- Core of a free-running wheel at the bow of a pool robot. The wheel rolls along the pool wall and keeps the hull off the liner.
- Axle: upright stainless shoulder, 6 mm in diameter, with 16 mm between the screw's head and a washer.
- A soft tyre, 58 mm across and 14 mm wide, is to sit on it and must not creep or peel off.
- Steady push against the wall: up to 3.2 N. Bump: a 5 kg craft at 0.2 m/s, or 0.1 J.
- It turns under water, without grease, among grit and chlorine.
- Two per craft, 40,000 a year.

With 3.2 N on it, the hub needs free running more than strength. PP takes up almost no water, so the bore keeps its size, and it runs on stainless steel without grease. A TPE made for PP bonds to it when moulded over.

The bore is 6.24 mm in the middle and opens to 6.43 at both ends, because the tool parts through the web and each core needs draft. The nave is 15.4 mm long, which leaves 0.6 mm of end play.

The rim is 47.5 mm across, so the tyre is about 5 mm thick and can soften a bump. A rib 1.2 mm high runs round the rim's middle and keys the tyre against sliding off sideways.

A 2 mm web and eight spokes, 13 mm high and 1.4 to 1.8 mm thick, join nave and rim without thick lumps that would sink.

The part in CadQuery (millimetres):

```python
"""Guide wheel hub."""

from math import radians, tan
import cadquery as cq

HUB_D = 47.5
WHEEL_WIDTH = 14
SPOKES = 8
AXLE_D = 6
AXLE_LONG = 16


def lean(height, draft):
    return abs(height) * tan(radians(draft))


def hub_rim():
    r, h = HUB_D / 2, WHEEL_WIDTH / 2
    return [(r - 0.15, -h), (r, -1.2), (r + 1.2, -1), (r + 1.2, 1), (r, 1.2), (r - 0.15, h)]


r, h, nave, bore = HUB_D / 2 - 2.6, WHEEL_WIDTH / 2, AXLE_LONG / 2 - 0.3, AXLE_D / 2 + 0.12
spoke = [(-0.7, -h + 0.5), (0.7, -h + 0.5), (0.9, 0), (0.7, h - 0.5), (-0.7, h - 0.5), (-0.9, 0)]
profile = [
    (bore + lean(nave, 0.7), -nave),
    (5.4, -nave),
    (5.6, -1),
    (r, -1),
    (r + 0.15, -h),
    *hub_rim(),
    (r + 0.15, h),
    (r, 1),
    (5.6, 1),
    (5.4, nave),
    (bore + lean(nave, 0.7), nave),
    (bore, 0),
]

hub = cq.Workplane("XZ").polyline(profile).close().revolve(360, (0, 0, 0), (0, 1, 0))
arm = cq.Workplane("YZ", origin=(4.5, 0, 0)).polyline(spoke).close().extrude(r + 1 - 4.5)
for k in range(SPOKES):
    hub = hub.union(arm.rotate((0, 0, 0), (0, 0, 1), k * 360 / SPOKES))

result = hub
```
